Two gear motors lie side by side in a boxed leg of a toy car, each screwed to the leg's outer side. A cross plate inside the box must steady their inner ends.

Datum: the leg's centre, y sideways, v square to the slope.
- The box's inner faces are at y = ±54.5 and v = ±15. Its upper and lower plates, 3 mm thick, have slots at y = ±12.5 to ±42.5.
- The gearboxes fill y = ±34.2 to ±53 and v = ±11.25. A peg stands 2 mm out of each inner face.
- The motors are brought in from the sides.
- The wheel's load can press a gearbox's inner end up or down with 25 N.
- A 6 mm screwdriver must pass at y = ±16, between v = −9 and 4.
- Indoors; 20,000 a year.

Since the motors come in from the sides, the plate ends in two open forks instead of closed windows. Each fork is 22.8 mm high, which leaves a gearbox 0.15 mm above and below. It slides in freely, but its inner end can hardly tilt. The fork's base lies at y = 31.7, so the 2 mm peg clears it by 0.5 mm.

The fork's arms are only 3.6 mm high. The long tabs, from y = 12.5 to 42.5, run out over them and make them 6.6 mm high at the gearbox's inner end. The tabs can slide in their slots, so the 25 N reaches the leg's upper or lower plate through the shoulders beside them, at y = 12.5 and 42.5. Between these it bends the arm with 25 × 21.7 × 8.3 / 30 = 150 N mm, or 7 N/mm² in a section of 3 × 6.6 mm, which plywood bears easily.

A slot of 52 × 20 mm in the middle lets the screwdriver through on both sides and leaves 5.7 mm of wood to each fork. The piece is 3 mm plywood, to match the slots. It is cut by laser, which keeps the corners at the tabs' roots square.

CAD program (build123d, mm):

```python
"""Bulkhead. Its forked ends cradle the two gearboxes. Drawn flat: x here is the brief's y, and y here is its v."""

import math
from build123d import *

T = 3  # plywood
FIT = 0.1  # the slots in the leg's plates are so much smaller than the tabs; here it only serves to find corners. T and the kerf are set to each batch of sheet
LEAD_IN = 0.5  # chamfer on the corners of tabs and the mouths of slots
MOTOR_W = 22.5
MOTOR_T = 18.8
HOUSING_FLANGE = 1.5
LEG_V = 15  # inside of the top and bottom plates
LEG_OUT = LEG_V + T
LEG_Y = 54.5  # inside of the side plates
MOTOR_Y = LEG_Y - HOUSING_FLANGE  # outer face of a gearbox
BULKHEAD_TAB = (12.5, 42.5)


def both(span):
    """A span and its mirror image."""
    return [(-span[1], -span[0]), span]


def about(middle, width=T):
    return (middle - width / 2, middle + width / 2)


def block(xs, ys, mode=Mode.ADD):
    with Locations((sum(xs) / 2, sum(ys) / 2)):
        return Rectangle(abs(xs[1] - xs[0]), abs(ys[1] - ys[0]), mode=mode)


def notch(xs, ys):
    return block(xs, ys, Mode.SUBTRACT)


def lead_in(*spots):
    """Chamfers the plate's corners at these spots."""
    chamfer([corner for corner in vertices() if any(math.dist((corner.X, corner.Y), spot) < FIT for spot in spots)], LEAD_IN)


def ease(feature):
    """Gives a lead-in to each outer corner that a tab or an open slot has made."""
    plate, steps = face(), [end for edge in edges() if edge.length < LEAD_IN for end in edge.vertices()]
    outer = lambda corner: sum(plate.is_inside(Vector(corner) + polar(FIT, 30 * k + 7)) for k in range(12)) < 5
    lead_in(*[(corner.X, corner.Y) for corner in vertices() if feature.distance_to(corner) < 0.01 and corner not in steps and outer(corner)])


def tab(xs, ys):
    ease(block(xs, ys))


def lap(xs, ys):
    """An open slot with a flared mouth."""
    ease(notch(xs, ys))


def polar(radius, angle):
    return (radius * math.cos(math.radians(angle)), radius * math.sin(math.radians(angle)))


with BuildPart() as bulkhead:
    with BuildSketch():
        Rectangle(2 * LEG_Y, 2 * LEG_V)
        for ys in both(BULKHEAD_TAB):
            tab(ys, (-LEG_OUT, LEG_OUT))
        for ys in both((MOTOR_Y - MOTOR_T - 2.5, LEG_Y)):
            lap(ys, about(0, MOTOR_W + 0.3))
        SlotOverall(52, 20, mode=Mode.SUBTRACT)
    extrude(amount=T)

result = bulkhead.part
```
